The lid of a tool case carries two short round tools, each in a bought spring clip. Each clip needs a base that lifts it off the lid's plywood panel.

Requirements:
- The clip has a flat foot, 9 x 9 mm and 0.6 thick, with one central hole. It is 22 mm tall and holds a 13 mm tool with its axis 10 mm above the foot.
- A 2.9 x 16 screw fixes it and must not reach the panel.
- Fingers need at least 20 mm between panel and tool.
- Clip and base together stand at most 50 mm above the panel.
- Each tool weighs about 0.1 kg and is pulled straight out.
- Two per case, 200 a year.

Finger room sets the height. The tool's underside sits 3.5 mm above the clip's foot, so a 22 mm block leaves 25.5 mm behind it. With the clip it stands 44 mm tall, inside the 50 allowed.

I saw it from beech, which holds a small screw well, and varnish it. A pilot hole, 2.1 mm across and 14 deep, sits in the middle of the top. The screw goes 15.4 mm into the wood and stops more than 6 mm short of the panel. The base, 47 x 28 mm, is far larger than the clip needs. It gives 1,316 mm² of glue and resists being levered off when the tool is pulled out crookedly.

The model, in build123d:

```python
"""Clip block."""

from collections import namedtuple
from build123d import *

Drill = namedtuple("Drill", "d depth tap tap_depth cbore cbore_depth csink point", defaults=(0, 0, 0, 0, 0, True))
PILOT = Drill(2.1, 14)
CLIP_BLOCK = (47, 28, 22)
LOW = (Align.CENTER, Align.CENTER, Align.MIN)


def on_face(points, z, up=1):
    """Places on a face at z that looks toward +Z (up = 1) or -Z."""
    return [Plane((x, y, z), z_dir=(0, 0, up)) for x, y in points]


def turned(corners, mode=Mode.ADD, at=Plane.XY):
    """Revolves what lies between an outline and the axis."""
    corners = [c for k, c in enumerate(corners) if c not in corners[:k]]
    ends = [(0, corners[-1][1]), (0, corners[0][1])]
    with BuildSketch(Plane(at.origin, x_dir=at.x_dir, z_dir=-at.y_dir)) as section:
        Polygon(*[(d / 2, z) for d, z in corners + [e for e in ends if e not in corners]], align=None)
    revolve(section.sketch, Axis(at.origin, at.z_dir), mode=mode)


def bored(corners, at=Plane.XY):
    turned(corners, Mode.SUBTRACT, at)


def rod(d, z0, z1):
    return [(d, z0), (d, z1)]


def drilled(hole, places):
    outline = [(hole.csink, 0), (hole.d, (hole.d - hole.csink) / 2)] if hole.csink else []
    outline += rod(hole.cbore, 0, -hole.cbore_depth) if hole.cbore else []
    for d, depth in ((hole.tap, hole.tap_depth), (hole.d, hole.depth)):
        start = outline[-1][1] if outline else 0
        outline += rod(d, start, -depth) if d and -depth < start else []
    for place in places:
        bored(outline + [(0, -hole.depth - 0.3 * hole.d)] * hole.point, place)


def make_block(size, *holes):
    with BuildPart() as part:
        Box(*size, align=LOW)
        for hole, places in holes:
            drilled(hole, places)
    return part.part


result = make_block(CLIP_BLOCK, (PILOT, on_face([(0, 0)], CLIP_BLOCK[2])))
```
